We need the buffer that ends the forward stroke of a vacuum transfer rod. The moving parts weigh 1.6 kg and may run in at 0.3 m/s; the blow should stay under 500 N to spare a ball bearing.

The buffer rides in a steel collar on a Ø20 shaft. Taking the collar's ledge as zero, the ledge carries anything outside Ø30.5. Inside that the floor lies 1 mm deeper. Ahead of the ledge is a groove, Ø33.4 and 3 mm wide, closed in front by a lip of Ø32 bore. The buffer goes in past this lip before the shaft is pushed through, and must then stay in without further parts.

What strikes it is the flat end of a sleeve that cannot slide, Ø22 inside and about Ø24.4 outside, concentric with the shaft.

Service is at 10⁻¹¹ mbar, without grease, with bakes at 230 °C. One per rod, 60 a year.

Struck near its bore and carried at its rim, a flat disc can dish and so act as a spring. PEEK gives that spring without a metal coil, bears the bake and needs no grease; its outgassing is still to be tested.

The disc is 2.5 mm thick, turned from tube. I estimate 1.5 kN/mm, so the run-in gives 0.3 × √(1.6 × 1.5 × 10⁶) = 465 N and a dishing of 0.31 mm. The collar leaves 1 mm for it.

At Ø32.8 the disc is wider than the Ø32 lip. To pass it, the rim must shorten by π × 0.8 = 2.5 mm, so the slit is 3 mm wide. The shaft then locks it in: the Ø20.3 bore can close by only 0.3 mm, which still leaves the outside at Ø32.5, too large to come back out. No screw or clip is needed.

The part in build123d (millimetres):

```python
"""Front buffer. Snaps into the stop collar, where the shaft keeps it spread. It lies on its rim, and the sleeve's flat end meets it near the bore."""

from build123d import *

UNDERSIDE = 270
FRONT_BUFFER_D, FRONT_BUFFER_BORE, BUFFER_T, BUFFER_SLIT = 32.8, 20.3, 2.5, 3
UP = (Align.CENTER, Align.CENTER, Align.MIN)


def radial(r, z, angles):
    """Places on a circle, their z pointing outward and their x along the axis."""
    return [Rot(0, 0, a) * Pos(r, 0, z) * Rot(0, 90, 0) for a in angles]


def ring(outside, bore, length, edge=0.0):
    with BuildPart() as piece:
        with BuildSketch():
            Circle(outside / 2)
            Circle(bore / 2, mode=Mode.SUBTRACT)
        extrude(amount=length)
        if edge:
            chamfer(piece.edges().filter_by(GeomType.CIRCLE), edge)
    return piece.part


outside = FRONT_BUFFER_D
bore = FRONT_BUFFER_BORE
length = BUFFER_T
slit = BUFFER_SLIT
edge = 0.0

whole = ring(outside, bore, length, edge)
with BuildPart() as piece:
    add(whole)
    with Locations(radial(0, length / 2, [UNDERSIDE])):
        Box(2 * length, slit, outside, align=UP, mode=Mode.SUBTRACT)

result = piece.part
```
